In a hand-released winch clutch, a chain wheel and a slotted disc lie face to face, joined by a shear bolt. While rope is pulled off by hand, the shaft turns and these two stand still. Each needs a bearing on the shaft.

Given:
- shaft 34.925 mm;
- wheel and disc each 7.94 mm thick, steel, bored 45.3 mm;
- a set collar, 56 mm across, clamps the bearings together from each side, and wheel and disc must stay free to turn;
- holes in wheel and disc begin 37 mm from the axis.

When turning, it carries only the weight of the wheel and disc. When driving, nothing slides, but up to 20 kN may press on one bearing just before the bolt shears. Grease is renewed rarely, and dust gets in. 200 a year.

A heavy load at rest and a light one in motion suit a plain bush better than a ball bearing. At 20 kN the pressure is 20,000 ÷ (45 × 7.94) = 56 MPa with no sliding, which phosphor bronze stands. Bronze also runs on steel with little grease.

The body is 45 mm outside and 8.4 mm long, against a 7.94 mm plate. Rolled plate can be 0.3 mm over: at 8.24 mm it is 0.14 mm thicker than a body of 8.1 mm would be long, and the collars would clamp it fast. With 8.4 mm, when the collars clamp the two bushes end to end, wheel and disc stay free: they keep 0.16 mm of play each if they are 8.24 mm thick, and 0.46 mm if they are truly 7.94 mm. Some plate is thicker still, so measure the plates before the bushes are made, and if any is over 8.24 mm, turn the body 0.16 mm longer than the thickest. The 35 mm bore slips over the shaft.

A 3 mm flange keeps the plate off the collar. It is 57.15 mm across, the size of the cored bar, so its outside needs no cut. Bore, body and faces are turned.

The part in CadQuery (millimetres):

```python
"""Wheel bush."""

import cadquery as cq

SHAFT_BORE = 35
WHEEL_BUSH_D, WHEEL_BUSH_L, WHEEL_BUSH_FLANGE, WHEEL_BUSH_T = 45, 11.4, 57.15, 3  # the body is 8.4 long, for plate up to 8.24 thick


def half_section(points):
    """The (radius, z) section of a turned piece."""
    return cq.Workplane("XZ").polyline(points).close()


def flanged_bush(bore, outside, length, flange, thickness):
    return half_section([
        (bore / 2, thickness - length),
        (outside / 2 - 0.6, thickness - length),
        (outside / 2, thickness - length + 0.6),
        (outside / 2, 0),
        (flange / 2, 0),
        (flange / 2, thickness),
        (bore / 2 + 0.6, thickness),
        (bore / 2, thickness - 0.6),
    ]).revolve(360, (0, 0, 0), (0, 1, 0))


result = flanged_bush(SHAFT_BORE, WHEEL_BUSH_D, WHEEL_BUSH_L, WHEEL_BUSH_FLANGE, WHEEL_BUSH_T)
```
